A belt in the robot's outer arm is tightened by pushing a sliding bearing yoke along a milled bed. Design the fixed block that the M4 jack screw threads through.

Datum is the yoke's front face on the screw's line, x ahead, z up from the bed. That face is 11 mm high. The block belongs about 16 mm ahead of it; the bed ends at x 25. The bed is cast aluminium 8 mm thick and may be tapped. The belt's two runs pass 25 mm either side of the line, from z 14 upward. All screws are worked from above, between the runs.

The belt pulls the yoke toward the block with about 600 N. The screw gets reset at renters' sites over years. One a robot, 1,000 a year.

A thread that is reset for years wants steel, and a plain block wants no milling. So it is a 36 mm length sawn from 8 x 10 mm bright free-cutting bar, drilled and tapped in a jig, then plated.

The M4 thread runs through the 8 mm thickness, two diameters deep, at z 5, near the middle of the yoke's face. Two 4.5 mm holes, 12 mm either side, take M4 screws down into the bed. Their 7 mm heads end 15.5 mm from the line, well inside the belt's runs.

The push tries to tip the block: 600 N x 5 mm over a 4 mm half width adds 375 N to each screw, which an M4 carries easily.

CAD program (CadQuery, mm):

```python
"""Jack block. The origin is the middle of its underside, 20 mm ahead of the yoke's front face; x is ahead, z up."""

import cadquery as cq

CLEAR = {3: 3.4, 4: 4.5, 5: 5.5, 6: 6.6, 8: 9, 10: 11, 12: 14}


def pairs(*places):
    """Each place and its mirror image across the first axis."""
    return [(u, side * v) for u, v in places for side in (-1, 1)]


BAR_SIZE = 8
JACK_BLOCK_HALF = 18
JACK_BLOCK_HEIGHT = 10
JACK_BLOCK_HOLES = pairs((0, 12))

bar = (
    cq.Workplane("XY")
    .box(BAR_SIZE, 2 * JACK_BLOCK_HALF, JACK_BLOCK_HEIGHT, centered=(True, True, False))
    .faces(">Z")
    .workplane(centerOption="CenterOfMass")
    .pushPoints(JACK_BLOCK_HOLES)
    .hole(CLEAR[4])
    .faces(">X")
    .workplane(centerOption="CenterOfMass")
    .hole(4)
)

result = bar
```
